The floor of a small walking robot's head. It carries two hip servos and the electronics, and the head shell clips onto it. 400 a year, for dry indoor use.

Datum: centre of the head, x sideways, y to the rear, in mm.
- Shell: 70 x 70 outside, walls 3 thick, standing on the floor. Tabs 8 wide point down at x = ±16 in the front and rear walls and at y = -24 in both side walls.
- Each side wall also has a spring hook, 3.5 wide, front edge at y = 22.2. Its barb points 0.8 forward and grips 3.0 to 3.4 below the shell's edge. It must be free to move back 0.7.
- Servos: shafts down at (±24.5, 2). Case 12.2 x 22.8, its front end 6.1 ahead of the shaft. Ears rest on top, with holes 27.8 apart at y = -6.6 and 21.2 for 2 mm tapping screws. Stall torque 0.18 N m.
- Four M2 standoffs at (±18.5, ±25.5).
- Two leads come up from below between the servos; plugs 7.6 x 2.5.

The hooks grip 3.0 mm below the shell, so the plate is 3 mm sheet. Everything else is outline and holes, which a laser cuts from MDF without tooling.

The servo windows are 12.7 x 23.3, 0.5 over the case, and leave 4.15 mm of plate outside them. At stall the ear screws take 0.18 N m / 27.8 mm = 6.5 N each, and 1.4 mm pilots let them cut their own thread.

The shell comes off often, so its notches are 8.2 long for 8 mm tabs. The hook notches start 0.1 ahead of the arm and leave 1.2 behind it: enough for the 0.7 it needs, and a stop before it is bent much further. The barb then has 0.7 under the plate.

A 20 x 6 slot at y = 19 passes the plugs one after the other. The standoffs get 2.2 mm clearance holes. Two more holes, 3 and 8 mm, lie on the centre line.

The part in OpenSCAD (millimetres):

```openscad
// Base plate.

$fn = 96;

SHEET = 3;
SLIP_PLAY = 0.2;
SERVO_L = 22.8;
SERVO_W = 12.2;
SERVO_NOSE = 6.1;  // from the output to the nearer end of the case
SERVO_MID = SERVO_NOSE - SERVO_L / 2;
SERVO_PLAY = 0.5;  // in its window
EAR_PITCH = 27.8;
EAR_X = [SERVO_MID - EAR_PITCH / 2, SERVO_MID + EAR_PITCH / 2];
EAR_PILOT = 1.4;
M2_CLEAR = 2.2;
HIP_X = 24.5;
HIP_Y = 2;
HEAD_W = 70;
HEAD_D = 70;
HEAD_TAB = 8;
FACE_TAB_X = 16;
SIDE_TAB_Y = 24;
CATCH_Y = 22.2;
CATCH_W = 3.5;
CATCH_ROOM = 1.2;  // the notch stops the arm when it is pushed back so far
BASE_HOLES = [[-3, 3], [5.5, 8]];  // y, diameter
LEAD_SLOT_W = 20;
LEAD_SLOT_D = 6;
LEAD_SLOT_Y = 19;
STANDOFF_X = 18.5;
STANDOFF_Y = 25.5;
STANDOFFS = [for (j = [-1, 1], i = [-1, 1]) [i * STANDOFF_X, j * STANDOFF_Y]];
SIDES = [-1, 1];  // left and right, seen from the front


// Outline of the base plate, with a notch for each tab of the four walls; side_tabs: the y of the side walls' tabs.
module head_plate(notch, side_tabs) {
    difference() {
        square([HEAD_W, HEAD_D], center = true);
        // each notch is centred on the plate's edge, so half of it cuts
        for (x = [-FACE_TAB_X, FACE_TAB_X], s = [-1, 1])
            translate([x, s * HEAD_D / 2])
                square([notch, 2 * SHEET], center = true);
        for (s = SIDES, y = side_tabs)
            translate([s * HEAD_W / 2, y])
                square([2 * SHEET, notch], center = true);
    }
}


linear_extrude(SHEET)
    difference() {
        head_plate(HEAD_TAB + SLIP_PLAY, [-SIDE_TAB_Y]);

        for (s = SIDES) {
            // micro servo window
            translate([s * HIP_X, HIP_Y - SERVO_MID])
                square([SERVO_W + SERVO_PLAY, SERVO_L + SERVO_PLAY], center = true);
            // notch of a catch
            translate([s * HEAD_W / 2 - SHEET, CATCH_Y - SLIP_PLAY / 2])
                square([2 * SHEET, SLIP_PLAY / 2 + CATCH_W + CATCH_ROOM]);
        }
        translate([0, LEAD_SLOT_Y])
            square([LEAD_SLOT_W, LEAD_SLOT_D], center = true);

        for (s = SIDES, x = EAR_X)
            translate([s * HIP_X, HIP_Y - x])
                circle(d = EAR_PILOT);
        for (p = STANDOFFS)
            translate(p)
                circle(d = M2_CLEAR);
        for (h = BASE_HOLES)
            translate([0, h[0]])
                circle(d = h[1]);
    }
```
